A plastic tube, 17 mm outside and 14 mm inside, lines the hollow shaft of the forearm's roll drive and keeps the cables off it. The shaft's bore is 19 mm and spins fast, so the tube must stay centred. Design the piece that holds its front end to the forearm.

Take the reducer's output face as zero, positive into the forearm. The forearm's web is 7 mm thick from there, with a 30.1 mm hole and a recess 34.2 mm wide and 2 mm deep facing the reducer. The output has a 24.6 mm bore and is screwed tight against the web. The tube comes from the reducer's side and ends at +10 mm. A rubber grommet closes the front: it snaps into a 15.5 mm hole in a 2 mm wall, with a lip 1.5 mm deep behind it. Loads are just cable drag. Quantity: 500 a year.

The tube has only 1 mm of room all round in the spinning shaft, so the bush has to locate it closely and hold it firmly. I turn it from acetal, which is easy on the cables and springs enough for a press fit. The bore is 16.92 mm, 0.08 mm under the tube.

Outside, a 30 mm body fits the web's hole, and a 34 mm collar 2 mm thick fills the recess. The reducer's 24.6 mm bore is smaller than the collar, so the joint traps it and the bush needs no screws.

The bush is 14 mm long. The tube fills the first 10 mm, the next 2 mm stay free for the grommet's lip, and the last 2 mm narrow to 15.5 mm as the wall that the grommet snaps into.

The model, in CadQuery:

```python
"""J4 tube bush."""

import cadquery as cq

LEAD = 0.5  # lead-in chamfer
PLAY = 0.04  # of a pilot in its seat
J4_TUBE = (17, 14, 30, 34, 2)  # outside, bore, bush, collar, its height

J4_BUSH_L = 14
J4_GROMMET = (15.5, 12, 2)

# collar, with the bush standing on it
piece = (
    cq.Workplane("XY")
    .circle(J4_TUBE[3] / 2)
    .extrude(J4_TUBE[4])
    .edges("%CIRCLE")
    .chamfer(LEAD)
    .faces(">Z")
    .workplane()
    .circle(J4_TUBE[2] / 2)
    .extrude(J4_BUSH_L - J4_TUBE[4])
)

# grommet bore right through, tube seat from below
piece = (
    piece.faces(">Z")
    .workplane()
    .hole(J4_GROMMET[0])
    .faces("<Z")
    .workplane()
    .hole(J4_TUBE[0] - 2 * PLAY, J4_BUSH_L - J4_GROMMET[2])
)

# lead-ins at the top rims and at the mouth of the seat
piece = piece.faces(">Z").edges().chamfer(LEAD)
piece = piece.faces("<Z").edges(cq.selectors.RadiusNthSelector(0)).chamfer(LEAD)

result = piece
```
